Job: carry the tail caster of a two-wheeled classroom robot, and hold an upright felt pen behind it for drawing. 20,000 a year.

Datum is the point midway between the wheels, y forward, seen from above. Side plates stand with inner faces 55 mm apart, 2.7 mm thick. Each has a level slot 10.3 mm long and 3 mm high, centred at y -30. The caster hangs below on two 3 mm nylon push rivets at x ±8, y -34. It pushes up with 8 N at most, when someone leans on the robot.

At your height the servos' lugs reach back to y -21.5 beside the side plates. Another cross piece stands above, its rear face at y -42.35, and the pen has to pass behind it. The pen is 10 mm thick, weighs 10 g and is tied on with a rubber band. Stay within 70 mm of the datum, so the robot can still turn in its lane.

One laser-cut plate of 2.7 mm acrylic does both jobs. It fits the 3 mm slots, and the fork costs only a longer cut.

The front edge is at y -22.5, 1 mm clear of the servo lugs. Tabs 10 mm long span 63 mm, with 0.8 mm chamfers to lead them in. The rivet holes are 3.3 mm. At the holes the caster's 8 N gives 4 x 19.5 = 78 N mm on about 17 mm of remaining length, or some 4 MPa.

Behind, the edge bows out to y -43.5 and two prongs, 6 mm wide, run back from it. They splay 14 degrees each, so the pen slides in easily and settles against the root, which is rounded at 5 mm to suit it. There it stands at y -48.5, about 1 mm clear of the cross piece. The prongs end at y -56.

The model, in FreeCAD:

```python
"""Base plate. Carries the caster; the fork at its tail takes a felt pen."""

import FreeCAD as App
import Part
from FreeCAD import Vector

PLATE_T, INNER_W, TAB_PROUD, SLOT_PLAY, CORNER_R = 2.7, 55, 1.3, 0.3, 2
TAB_LEAD_IN = 0.8
BASE_TAB_Y = -30
BASE_TAB = 10
BASE_SHOULDER = -36
BASE_TAIL = -43.5
BASE_FRONT = -22.5
FORK_ROOT, FORK_SPLAY, FORK_L, FORK_W, PEN_R = (7, -41), 14, 12.5, 6, 5
CASTER_Y = -34
RIVET_X = 8
RIVET_D = 3
SIDE_X = INNER_W / 2
OUTER_X = SIDE_X + PLATE_T
TAB_SPAN = 2 * (OUTER_X + TAB_PROUD)


def corners(solid, test):
    upright = [e for e in solid.Edges if e.BoundBox.ZLength > PLATE_T / 2]
    return [e for e in upright if test(e.CenterOfMass.x, e.CenterOfMass.y)]


def extruded(edges):
    return Part.Face(Part.Wire(edges)).extrude(Vector(0, 0, PLATE_T))


outline = Part.makePolygon([
    Vector(-SIDE_X, BASE_SHOULDER, 0),
    Vector(-SIDE_X, BASE_FRONT, 0),
    Vector(SIDE_X, BASE_FRONT, 0),
    Vector(SIDE_X, BASE_SHOULDER, 0),
])
tail = Part.Arc(
    Vector(SIDE_X, BASE_SHOULDER, 0), Vector(0, BASE_TAIL, 0), Vector(-SIDE_X, BASE_SHOULDER, 0)
).toShape()
plate = extruded(outline.Edges + [tail])

forks = []
for side in (-1, 1):
    sides = Part.makePolygon([
        Vector(FORK_L, FORK_W / 2, 0),
        Vector(0, FORK_W / 2, 0),
        Vector(0, -FORK_W / 2, 0),
        Vector(FORK_L, -FORK_W / 2, 0),
    ])
    tip = Part.Arc(
        Vector(FORK_L, -FORK_W / 2, 0), Vector(FORK_L + FORK_W / 2, 0, 0), Vector(FORK_L, FORK_W / 2, 0)
    ).toShape()
    fork = extruded(sides.Edges + [tip])
    fork.Placement = App.Placement(
        Vector(side * FORK_ROOT[0], FORK_ROOT[1], 0),
        App.Rotation(Vector(0, 0, 1), side * FORK_SPLAY - 90),
    )
    forks.append(fork)
plate = plate.multiFuse(forks).removeSplitter()

plate = plate.makeFillet(PEN_R, corners(plate, lambda x, y: abs(x) < FORK_ROOT[0] and y > BASE_TAIL - 1))
plate = plate.makeFillet(
    CORNER_R / 2, corners(plate, lambda x, y: FORK_ROOT[0] < abs(x) < SIDE_X - 1 and y > BASE_TAIL)
)

tab_x, tab_y = TAB_SPAN / 2, BASE_TAB / 2
tabs = extruded(Part.makePolygon([
    Vector(x, BASE_TAB_Y + y, 0)
    for x, y in (
        (-tab_x + TAB_LEAD_IN, -tab_y),
        (tab_x - TAB_LEAD_IN, -tab_y),
        (tab_x, -tab_y + TAB_LEAD_IN),
        (tab_x, tab_y - TAB_LEAD_IN),
        (tab_x - TAB_LEAD_IN, tab_y),
        (-tab_x + TAB_LEAD_IN, tab_y),
        (-tab_x, tab_y - TAB_LEAD_IN),
        (-tab_x, -tab_y + TAB_LEAD_IN),
        (-tab_x + TAB_LEAD_IN, -tab_y),
    )
]).Edges)
plate = plate.fuse(tabs).removeSplitter()

for x in (-RIVET_X, RIVET_X):
    plate = plate.cut(Part.makeCylinder((RIVET_D + SLOT_PLAY) / 2, PLATE_T + 2, Vector(x, CASTER_Y, -1)))

result = plate
Part.show(result)
```
